We need the piece that shuts a screw's head inside a collar and takes the clamp from that head to a seal washer. The collar is aluminium, 9 mm outside, with a 7.5 mm H7 bore 3.4 mm deep and its mouth broken by 0.1 mm. Call its rim z = 0.

The head lies on the bore's floor, 7.4 mm across and 1.2 mm high, and needs 0.2 mm of end play. Above it rises a 5.9 mm shank with a 0.1 mm fillet at its root; the M6 thread further up must pass through too. The washer's steel core bears from 6.1 to 8 mm across, and its underside belongs at z = 1.2.

The clamp reaches 2,500 N. The collar hangs on this piece alone: 20 N of pull and 0.1 N m of twist, with -80 kPa inside and no leak between the two. The screw must still turn freely after assembly. Quantity: 5,000 a year.

A press fit holds the collar and seals it in one step, without adhesive near the running screw. The spigot is 7.535 mm js7, so it is 0.013 to 0.043 mm tight. At the loosest it holds about 86 N and 0.3 N m. Its length is what the bore leaves: 3.4 - 1.2 - 0.2 = 2 mm. A 15 degree lead over the last 0.3 mm starts it straight.

The ring stands 1.2 mm above its shoulder, with flat faces 8 mm across to match the washer's core and a side rounded out to 8.3 mm.

The bore is reamed to 6 mm H7. The tightest fit closes it by about 0.02 mm, and the shank has 0.1 mm of play, so it stays free. Bore edges chamfered by 0.1 mm clear the head's fillet. That leaves 12.5 mm² on the head: 2,500 / 12.5 = 200 MPa, under the 240 of 6061-T6. The ring is turned from bar and anodised, with the spigot masked to keep its size.

The part in FreeCAD (millimetres):

```python
"""Seat ring. It shuts the stud's head in the collar, and carries the whole clamp straight from the head to the washer's core."""

from math import radians, tan
import FreeCAD as App
import Part
from FreeCAD import Vector

COLLAR_BORE = 7.5  # H7, for the seat ring and the stud's head
EDGE_BREAK = 0.1  # at the mouths of the collar's and the ring's bores
RING_D = 8.3
RING_FACE_D = 8
RING_HEIGHT = 1.2
RING_BORE = 6  # reamed H7: it passes the thread and runs on the shank
SPIGOT_D = COLLAR_BORE + 0.035  # press fit H7/u7, which is airtight and holds 90 N at its loosest
SPIGOT_LENGTH = 2
SPIGOT_LEAD_HEIGHT = 0.3
SPIGOT_LEAD_ANGLE = 15
SPIGOT_LEAD = SPIGOT_LEAD_HEIGHT * tan(radians(SPIGOT_LEAD_ANGLE))

points = [
    Vector(RING_FACE_D / 2, 0, RING_HEIGHT),
    Vector(RING_BORE / 2 + EDGE_BREAK, 0, RING_HEIGHT),
    Vector(RING_BORE / 2, 0, RING_HEIGHT - EDGE_BREAK),
    Vector(RING_BORE / 2, 0, EDGE_BREAK - SPIGOT_LENGTH),
    Vector(RING_BORE / 2 + EDGE_BREAK, 0, -SPIGOT_LENGTH),
    Vector(SPIGOT_D / 2 - SPIGOT_LEAD, 0, -SPIGOT_LENGTH),
    Vector(SPIGOT_D / 2, 0, SPIGOT_LEAD_HEIGHT - SPIGOT_LENGTH),
    Vector(SPIGOT_D / 2, 0, 0),
    Vector(RING_FACE_D / 2, 0, 0),
]
side = Part.Arc(points[-1], Vector(RING_D / 2, 0, RING_HEIGHT / 2), points[0]).toShape()
section = Part.Face(Part.Wire([side] + Part.makePolygon(points).Edges))
ring = section.revolve(Vector(0, 0, 0), Vector(0, 0, 1), 360)

result = ring
Part.show(result)
```
